Your part carries the spray tip. Datum: the tip's upright axis; front is the way the paint goes.

- Tip: a steel cylinder, 11.1 mm across and 20 mm long, centred on the spray axis. It turns 180° and pulls out upward. Paint leaves 4.3 mm in front as a fan in the plane of the tip's axis; keep 60° clear.
- Behind it: a 9.9 mm saddle and its rubber seal press on the tip. At 248 bar they push it forward with up to 1.95 kN; proof is 1.5 times that.
- Rear: your end face bears on a 14 mm hexagon face at 13 mm.
- Nut: 20.4 mm inside, with an 18.2 mm hole in its front lip, draws you back.
- Plastic guard, from the front: its rear face stops at 6.5 mm behind. Its bore goes from 16.9 mm there to 16.65 mm near a 16 mm bead, whose catching face is 15.3 mm further forward. It must click on and stay.

Paint and solvent; 20,000 a year.

C360 brass cuts quickly, runs well against the steel tip and stands paint. The housing is turned from bar, cross bored for the tip and notched.

The cross bore is 11.15 mm, a running fit. A 10 mm bore from the rear takes saddle and seal. The front wall, above and below the notch, holds the tip against the thrust; that is to be proofed. A 90° notch and a 6 mm mouth let the fan out.

The nut draws on a flange of 20.1 mm, 2.3 mm thick. At 248 bar the lip's ring, 18.2 to 20.1 mm, bears with about 34 MPa.

The guard stops on the step from the 18 mm barrel to its 17 mm seat, which tapers by 0.35 mm to the front, so the guard goes on easily and ends tight. The bead snaps into a groove 15.9 mm across and 2.75 mm wide. The groove's front wall lies 0.25 mm beyond the catching face, so the bead clicks in before the guard meets its stop.

The model, in CadQuery:

```python
"""Guard housing. z runs back along the spray axis from the tip's upright axis, which lies along y, with y up.
The places named _X, and BARREL_FRONT, are measured back from the nose of the gun's body, 40.7 mm behind the tip's axis."""

import cadquery as cq

STRAP_T = 1.2
GASKET_T = 1.5
DIFFUSER_NECK, DIFFUSER_HEX_L = 3, 5.5
DIFFUSER_THREAD_L = 13.5
HOLDER_HEAD = 2.5
HOLDER_GAP = 0.5
TIP_X = -40.7
TIP_HOLE = 11.15
SADDLE_D = 9.9
GUARD_X = -34.2
VEE_X = -44.5
BARREL_D, BARREL_FRONT = 18, -52
BARREL_SEAT_D, BARREL_TAPER, BARREL_FLANGE_D, BARREL_FLANGE_T, MOUTH_D = 17, 0.35, 20.1, 2.3, 6
CATCH_X, CATCH_D, CATCH_L = -49.5, 15.9, 2.5  # the guard's bead snaps into this groove of the housing
CATCH_ROOM = 0.25  # the groove runs on past the bead, which clicks in before the guard meets its shoulder
EYE_X = -GASKET_T - STRAP_T
DIFFUSER_HEX_Z = DIFFUSER_THREAD_L + DIFFUSER_NECK
DIFFUSER_STEP_Z = DIFFUSER_HEX_Z + DIFFUSER_HEX_L
DIFFUSER_X = EYE_X - DIFFUSER_STEP_Z
FACE_X = DIFFUSER_X - HOLDER_GAP - HOLDER_HEAD
BARREL = [(BARREL_SEAT_D - BARREL_TAPER, BARREL_FRONT - TIP_X, 0.5), (BARREL_SEAT_D, GUARD_X - TIP_X), (BARREL_D, GUARD_X - TIP_X), (BARREL_D, FACE_X - TIP_X - BARREL_FLANGE_T),
          (BARREL_FLANGE_D, FACE_X - TIP_X - BARREL_FLANGE_T), (BARREL_FLANGE_D, FACE_X - TIP_X, 0.3)]


def points(rows):
    """The corners (radius, z) of a turned outline, from the axis to the axis, with the chamfers cut."""
    plain = [cq.Vector(0, rows[0][1]), *(cq.Vector(row[0] / 2, row[1]) for row in rows), cq.Vector(0, rows[-1][1])]
    cut = [plain[0]]
    for before, here, after, row in zip(plain, plain[1:], plain[2:], rows):
        cut += [here + (other - here).normalized() * row[2] for other in (before, after)] if row[2:] else [here]
    return [(p.x, p.y) for p in (*cut, plain[-1])]


def drilled(d, z0, z1):
    """The cutter of a round hole along z."""
    return cq.Workplane("XY", origin=(0, 0, z0)).circle(d / 2).extrude(z1 - z0)


catch = (
    cq.Workplane("XY", origin=(0, 0, CATCH_X - CATCH_ROOM - TIP_X))
    .circle(BARREL_D / 2)
    .circle(CATCH_D / 2)
    .extrude(CATCH_ROOM + CATCH_L)
)
tip_hole = cq.Workplane("XZ").circle(TIP_HOLE / 2).extrude(BARREL_D, both=True)

# The square notch that lets the fan out of the housing.
vee = (
    cq.Workplane("ZY")
    .polyline([(VEE_X - TIP_X - 20, 20), (VEE_X - TIP_X, 0), (VEE_X - TIP_X - 20, -20)])
    .close()
    .extrude(BARREL_D, both=True)
)

barrel = (
    cq.Workplane("XZ")
    .polyline(points(BARREL))
    .close()
    .revolve(360, (0, 0, 0), (0, 1, 0))
    .cut(catch)
    .cut(drilled(SADDLE_D + 0.1, 0, FACE_X - TIP_X))
    .cut(drilled(MOUTH_D, BARREL_FRONT - TIP_X, 0))
    .cut(tip_hole)
    .cut(vee)
)

result = barrel
```
